Seen from behind, this member forms the back face of a television cabinet's right-hand corner post. Measure up from the floor, across from its inner edge, and in from the cabinet's rear plane.

It must:
- take two rail tenons in its inner edge, each 24 long and 7.8 thick, centred 14 in; one spans 86 to 108 up, the other 488 to 504;
- receive a 6 mm back panel flush with the rear plane, which laps it by 17.5 from 80.5 to 509.5 up and is held by 3 x 16 wood screws 9 across, at 210 and 400 up;
- join a side stile in front of it, whose full-height tongue, 7.8 thick and 6 long, is centred 59 across; the cabinet's side is 70 across;
- follow a foot block whose inner face runs from 15 across at the floor to 0 at 80 up;
- support the cabinet top at 510 and carry 320 N down.

Indoor use; the outer edge is seen. 1,500 a year.

Oak, planed to 22 x 70 and cut 510 long, matches the visible side and stands the wear at the floor. The router does the joints, and a chisel squares the mortises' ends.

The back panel decides the section. Its rebate is 18 wide and 6 deep, so the panel lies flush with half a millimetre to spare at its edge. That leaves 16 mm of wood for the rails, and the 8 mm mortises sit in the middle of it with 4 mm on each side. They are 25 deep, with a 1 mm chamfered mouth to guide the tenons. At the lower end the rebate runs out in a 6 mm radius left by the cutter.

Screw pilots for the back are 2.1 mm across and 11 deep from the rebate's floor, stopping 5 mm short of the far face. An 8 x 7 groove takes the side stile's tongue. The foot tapers by 15 mm with its block, and the outer and bottom edges on the rear face are rounded to 2 mm.

CAD program (CadQuery, mm):

```python
"""Rear stile right."""

import cadquery as cq

HEIGHT = 550
STOCK = 22  # thickness of the frames
POST, FOOT = 70, 55  # a corner post across each face, and at the floor
UNDER = 80  # free height under the rails
LOWER_RAIL = 45
UPPER_RAIL = 30
BOARD = 12
THIN = 6
BACK_LAP = 18
EASE = 2
TOP_T = 40
MORTISE, TENON_L, SHOULDER, LEAD_IN = 8, 24, 6, 1
GROOVE = 8
TONGUE = 6
FIT, SPARE = 0.2, 1  # room for glue beside a tenon or tongue, and at its tip
SKIM = 1  # taken off the underside of the cabinet's bottom where it rests on the lower rail, which is so much higher
SMALL_SCREW = (3, 16)
PILOT = 0.7
BACK_SCREW_H = (210, 400)
CASE_H = HEIGHT - TOP_T
HEAD = CASE_H - UPPER_RAIL
TAPER = POST - FOOT
LEDGE_H = LOWER_RAIL - BOARD + SKIM
UPPER_TENON_Y = (GROOVE, UPPER_RAIL - SHOULDER)
REAR_TENON_Y = (SHOULDER, LEDGE_H - SHOULDER)
MORTISE_DEPTH = TENON_L + SPARE


def mortise(start, end, z):
    """A square-ended mortise for a tenon whose edges lie at start and end."""
    mouth = cq.Workplane("YZ", origin=(0, (start + end) / 2, z))
    length = end - start + FIT
    flare = mouth.rect(length + 2 * LEAD_IN, MORTISE + 2 * LEAD_IN).extrude(LEAD_IN, taper=45)
    return mouth.rect(length, MORTISE).extrude(MORTISE_DEPTH).union(flare)


def pilot(screw, through):
    """Diameter and depth of the pilot for a screw that has passed through so much."""
    return round(screw[0] * PILOT, 1), screw[1] - through + SPARE


def leg(width):
    """A stile with its inner edge at x = 0, tapered below the rails."""
    return (
        cq.Workplane("XY")
        .polyline([(TAPER, 0), (width, 0), (width, CASE_H), (0, CASE_H), (0, UNDER)])
        .close()
        .extrude(-STOCK)
    )


def tenon_z(setback):
    """A tenon is centred in the thickness that rail and stile share."""
    return -(setback + STOCK) / 2


stile = leg(POST).faces(">Z").edges(">X or <Y").fillet(EASE)

for base, tenon in ((UNDER, REAR_TENON_Y), (HEAD, UPPER_TENON_Y)):
    stile = stile.cut(mortise(base + tenon[0], base + tenon[1], tenon_z(THIN)))

groove = (
    cq.Workplane("XY", origin=(POST - STOCK / 2, CASE_H / 2, -STOCK))
    .rect(MORTISE, CASE_H + 2)
    .extrude(TONGUE + SPARE)
)
stile = stile.cut(groove)

# rebate for the back
rebate = (
    cq.Workplane("YZ", origin=(0, (UNDER + CASE_H) / 2, 0))
    .slot2D(CASE_H - UNDER + 2 * THIN, 2 * THIN)
    .extrude(BACK_LAP)
)
stile = stile.cut(rebate)

diameter, depth = pilot(SMALL_SCREW, THIN)
pilots = (
    cq.Workplane("XY", origin=(0, 0, -THIN))
    .pushPoints([(BACK_LAP / 2, h) for h in BACK_SCREW_H])
    .circle(diameter / 2)
    .extrude(-depth)
)

result = stile.cut(pilots)
```
